Design the holder for the two charging contacts under the tail of a lobby robot. When the robot backs into its dock, the contacts meet two live pads at 29 V and 3 A.

Take the underside of the steel base plate as zero height, and the midpoint between its two M4 threads as the centre. The threads are 20 apart along the robot, and the plate is 6 thick.
- The dock's pads are 36 below the plate and 20 apart across the robot.
- The contacts are sprung pins with an M8 thread 16 long and a hexagon head. They point astern, and their heads seat 19 behind the centre.
- Each contact reaches 40 forward of its seat; its tail is 3 thick and takes a lead.
- Nothing may hang more than 49 below the plate.

The only loads are the contacts' springs and the push of docking. Indoor air; 150 a year.

Both contacts are live and sit under a steel plate, so the holder itself should insulate. Acetal does that, takes a clean thread and needs no coating. At 150 a year, a block sawn from bar and drilled from two sides needs no mould.

The block is 38 long, 36 wide and 45 high. That leaves 5 of material under the contact holes and keeps the block within the 49 allowed.

Each contact hole is 6.8 right through, with an M8 thread for the first 19, enough for the contact's 16. The tail comes out 2 beyond the front face, where its lead is joined.

The two fixing screws run up between the contacts. Their 8 mm counterbores leave at least 2 of acetal to each contact hole. They are 20.4 deep, so an M4 x 30 screw passes 24.6 of block and puts 5.4 of thread into the 6 mm plate.

The part in CadQuery (millimetres):

```python
"""Contact block. Holds the two sprung charging contacts that meet the dock."""

import cadquery as cq

PLATE_Z = 69
NOSE_BOLTS = 20
DOCK_BLOCK, CONTACT_PITCH, CONTACT_Z, CONTACT_D = (38, 36, 45), 20, 33, 8
CONTACT_CORE = 6.8
CONTACT_TAP = 19
SINK_D = 8
DOCK_SINK = 20.4
CLEARANCE = {3: 3.4, 4: 4.5, 5: 5.5, 6: 6.6}

part = (
    cq.Workplane("XY")
    .box(*DOCK_BLOCK, centered=(True, True, False))
    .translate((0, 0, -DOCK_BLOCK[2]))
    .faces("<Z")
    .workplane(origin=(0, 0, 0))
    .pushPoints([(-NOSE_BOLTS / 2, 0), (NOSE_BOLTS / 2, 0)])
    .cboreHole(CLEARANCE[4], SINK_D, DOCK_SINK)
    .faces("<X")
    .workplane(origin=(0, 0, CONTACT_Z - PLATE_Z))
    .pushPoints([(side * CONTACT_PITCH / 2, 0) for side in (1, -1)])
    .cboreHole(CONTACT_CORE, CONTACT_D, CONTACT_TAP)
)

result = part
```
